At the end of each front arm, a drone shows a red position light through a window in a two-part motor pod. The window is a six-sided opening 20 mm high, 13 mm wide at mid-height where the pod's halves meet, and 11 mm wide at top and bottom, with 3 mm corner radii there. A light board measuring 10.6 × 19.4 mm, with its diodes facing outward, must end up 3.5 mm behind the pod's outer face and be held by this part. It has to keep out rain and be seen from the side as well; 40,000 are needed a year.

Polycarbonate is clear, tough and can be moulded in red, so one piece serves as filter, window and board holder. The mould is polished.

The lens fills the opening with about 0.1 mm of clearance all round, a gap that adhesive closes. It stands 2 mm proud of the pod, with sloping edges, so that light also leaves sideways.

Behind the 1.3 mm front is a hollow 4.2 mm deep for the diodes. The side walls, a little over 1 mm thick, end on the light board, which is bonded to them. The mould parts at the shoulder, 0.5 mm outside the pod, and the gate is there too. Flash and gate mark therefore stay off the bonded faces.

CAD program (CadQuery, mm):

```python
"""Front light lens. The origin is where the axes of arm tube and motor cross; +x is outward, and the pod's outer face is at x = 23.5."""

import math
import cadquery as cq

COVER_GAP = 0.08
LAMP_X, LAMP_SHOULDER = 20, 24
LAMP_TIP, LAMP_CORNER, LAMP_RADIUS = 6.5, (5.5, 10), 3


def outline(inset, z):
    """The lamp's outline at height z, moved inward by inset."""
    x, y = LAMP_CORNER
    run = LAMP_TIP - x
    slant = math.hypot(run, y) / y
    tip = LAMP_TIP - inset * slant
    x, y = x - inset * (slant - run / y), y - inset
    return (
        cq.Sketch()
        .polygon([(tip, 0), (x, y), (-x, y), (-tip, 0), (-x, -y), (x, -y), (tip, 0)])
        .vertices(">Y or <Y")
        .fillet(LAMP_RADIUS - inset)
        .moved(cq.Location((0, 0, z)))
    )


def stack(levels):
    """A ruled loft of the lamp's outline through levels (height, inset)."""
    return cq.Workplane("YZ").placeSketch(*[outline(inset, z) for z, inset in levels]).loft(ruled=True)


lens = stack([(LAMP_X, COVER_GAP + 0.05), (LAMP_SHOULDER, COVER_GAP), (LAMP_X + 5.5, 1.5)])
lens = lens.cut(stack([(LAMP_X, 1.3), (LAMP_X + 3.4, 1.4), (LAMP_X + 4.2, 2.2)]))

result = lens
```
